Behind the window of an inspection camera, one part has to hold a camera module and a laser range finder side by side, square to the glass. Its space is a recess 35.4 x 28.4 mm with 5.2 mm corners, from the housing's joint (zero) forward to the glass at 10.5 mm. The camera is 19 mm square, centred 5.5 mm to one side of the middle; its front face is at 4 mm, and a 15 mm lens ends at 9.5. The range finder, 8 wide and 17 high, is centred 10.5 mm to the other side. Its face is also at 4 mm, and two 6.5 mm lenses, one above the other at 9 mm pitch, end at 9.5. A soft pad behind the camera pushes it forward, but doesn't reach the range finder. The head is sealed and runs at about 55 °C. One goes into each of 100 robots a year.

The soft pad already supplies the clamping force, so the tray needs no screws: it only has to locate the two modules and pass the push on to the glass. It fills the recess as a block of 35 x 28 mm with 5 mm corners, 0.2 mm clear all round. Its front bears on the glass, and its back stays 0.3 mm short of the joint, so that closing the housing can't jam it.

Pockets from behind take the modules with 0.2 mm of play a side, and their floors at 4 mm set both faces level. The range finder, which the pad doesn't press, is glued in. The lenses pass through holes of 16 and 6.9 mm and end 1 mm short of the glass. A 2.1 mm wall remains between the pockets, and at least 2.2 mm outside them.

Sintered PA12 stands 55 °C, needs no tool, and prints these walls directly. In black it also keeps stray light between the lenses down.

The model, in CadQuery:

```python
"""Sensor tray. z = 0 is the head's joint; the gap pad presses the camera and the tray forward against the glass."""

import cadquery as cq

PLAY = 0.2  # a side, round what is pushed into a printed pocket
HEAD_JOINT_Y = -8
BEZEL = (51, 36, 14)
BEZEL_FRONT_T = 2
GLASS = (35, 28, 1.5)
GLASS_R = 5
CAMERA_X, CAMERA_SIDE, LENS_D, FINDER_X, FINDER, FINDER_LENS_D, FINDER_PITCH = 5.5, 19, 15, -10.5, (8, 17, 9), 6.5, 9
TRAY_PLAY = 0.3
SENSOR_FACE_Y = -12

deep = HEAD_JOINT_Y - SENSOR_FACE_Y
tray = (
    cq.Workplane("XY")
    .workplane(offset=TRAY_PLAY)
    .rect(GLASS[0], GLASS[1])
    .extrude(BEZEL[2] - BEZEL_FRONT_T - GLASS[2] - TRAY_PLAY)
    .edges("|Z")
    .fillet(GLASS_R)
)

camera = (
    cq.Workplane("XY", origin=(CAMERA_X, 0, 0))
    .rect(CAMERA_SIDE + 2 * PLAY, CAMERA_SIDE + 2 * PLAY)
    .extrude(deep)
    .circle(LENS_D / 2 + 0.5)
    .extrude(BEZEL[2])
)
finder = (
    cq.Workplane("XY", origin=(FINDER_X, 0, 0))
    .rect(FINDER[0] + 2 * PLAY, FINDER[1] + 2 * PLAY)
    .extrude(deep)
    .pushPoints([(0, -FINDER_PITCH / 2), (0, FINDER_PITCH / 2)])
    .circle(FINDER_LENS_D / 2 + PLAY)
    .extrude(BEZEL[2])
)

result = tray.cut(camera).cut(finder)
```
